The last gear of a door drive sits on the output spindle and turns it with 50 N m, 73 at peak, both ways, in grease.

Heights are from the middle plane of the cam above it. The cam's underside is at -7.5. A shim under the gear lies at -22.5. The spindle seat is 20.53 mm, with a 6 mm key whose top stands 13 mm from the axis.

The mating pinion has 14 left-hand teeth, normal module 1.5, helix 15 degrees, shift +0.25. It stands 38.82 mm away, from -22.5 to -12.5. The ratio must be 18:7.

A cam roller reaches down to -8.1 and comes within 13.5 mm of the axis. Its lever plates reach down to -12.3 and come within 17.5 mm. A spring 38 mm across passes at height 0, its axis 44 mm from the spindle. We need 3,000 a year.

An 18:7 ratio with 14 pinion teeth means 36 teeth, right-hand. A shift of -0.25 balances the pinion's and keeps the centre distance. At 73 N m the tooth force is 73 / 0.02795 = 2.6 kN, so the gear is hobbed from 16MnCr5 and its rim case-hardened.

The neighbours above shape the rest:

- The rim is 9.5 mm wide and ends at -13, 0.7 mm under the lever plates.
- Its upper edge has a 1.5 mm chamfer, which leaves about 1.8 mm to the spring.
- The hub is 33 mm across up to -8.6, 0.5 mm under the roller, and leaves 2.9 mm of wall at the keyway's corners.
- From there a 26 mm collar reaches the cam, 0.5 mm inside the roller's closest approach.

The bore is ground to 20.5 mm after hardening, for 0.03 mm of interference. The press fit shares the reversing torque with the key.

CAD program (CadQuery, mm):

```python
"""Wheel."""

import math
import cadquery as cq

PRESSURE = 20
MODULE = 1.5
HELIX = 15
WHEEL_TEETH = 36
SHIFT = 0.25
BACKLASH = 0.08
GEAR_Z = -22.5
WHEEL_W = 9.5
WHEEL_EASE = 1.5
BODY_D = 26
CAM_SEAT = 21
WHEEL_SEAT = 20.5
BIG_KEY = (6, 28, 3.5, 2.8)
WHEEL_HUB = 33
CAM_W = 15
ROLLER_W = 16.2


def tan(degrees):
    return math.tan(math.radians(degrees))


def polar(r, degrees):
    return r * math.cos(math.radians(degrees)), r * math.sin(math.radians(degrees))


def lead(teeth):
    return math.pi * MODULE * teeth / math.sin(math.radians(HELIX))


def helical(teeth, shift, width, hand):
    """A helical involute gear that has a tooth on +x at its lower face."""
    pitch = MODULE * teeth / 2 / math.cos(math.radians(HELIX))
    angle = math.atan(tan(PRESSURE) / math.cos(math.radians(HELIX)))
    base = pitch * math.cos(angle)
    tip, root = pitch + MODULE * (1 + shift), pitch - MODULE * (1.25 - shift)
    half = (math.pi / 2 + 2 * shift * tan(PRESSURE)) / teeth - BACKLASH / 2 / pitch + math.tan(angle) - angle
    foot = max(root, base)
    knee = foot + 0.4 * (tip - foot)

    def at(r, k, side):
        roll = math.acos(min(base / r, 1))
        return polar(r, 360 * k / teeth + side * math.degrees(half - math.tan(roll) + roll))

    gear = cq.Workplane("XY", origin=(0, 0, GEAR_Z)).moveTo(*at(root, 0, -1))
    for k in range(teeth):
        if foot > root:
            gear = gear.lineTo(*at(foot, k, -1))
        gear = (
            gear.threePointArc(at(knee, k, -1), at(tip, k, -1))
            .threePointArc(at(tip, k, 0), at(tip, k, 1))
            .threePointArc(at(knee, k, 1), at(foot, k, 1))
        )
        if foot > root:
            gear = gear.lineTo(*at(root, k, 1))
        gear = gear.threePointArc(polar(root, 360 * (k + 0.5) / teeth), at(root, k + 1, -1))
    return gear.close().twistExtrude(width, hand * 360 * width / lead(teeth))


WHEEL_D = MODULE * (WHEEL_TEETH / math.cos(math.radians(HELIX)) + 2 - 2 * SHIFT)


def wheel_contour(over=0):
    """The contour (radius, z) of the turned wheel."""
    bore, rim, hub, top = WHEEL_SEAT / 2, WHEEL_D / 2 + over, WHEEL_HUB / 2, GEAR_Z + WHEEL_W
    ease = WHEEL_EASE + over
    step = -ROLLER_W / 2 - 0.5  # the roller passes over it
    return [
        (bore, GEAR_Z + 0.4),
        (bore + 0.4, GEAR_Z),
        (rim, GEAR_Z),
        (rim, top - ease),
        (rim - ease, top),
        (hub, top),
        (hub, step - 0.3),
        (hub - 0.3, step),
        (BODY_D / 2, step),
        (BODY_D / 2, -CAM_W / 2),
        (bore + 0.4, -CAM_W / 2),
        (bore, -CAM_W / 2 - 0.4),
    ]


hub = cq.Workplane("XY", origin=(0, 0, GEAR_Z)).circle(WHEEL_HUB / 2 + 1).extrude(-GEAR_Z)
turned = cq.Workplane("XZ").polyline(wheel_contour(over=0.5)).close().revolve(360, (0, 0, 0), (0, 1, 0))
keyway = cq.Workplane("XY", origin=(0, 0, GEAR_Z)).box(
    CAM_SEAT / 2 + BIG_KEY[3], BIG_KEY[0], -GEAR_Z, centered=(False, True, False)
)

result = helical(WHEEL_TEETH, -SHIFT, WHEEL_W, 1).union(hub).intersect(turned).cut(keyway)
```
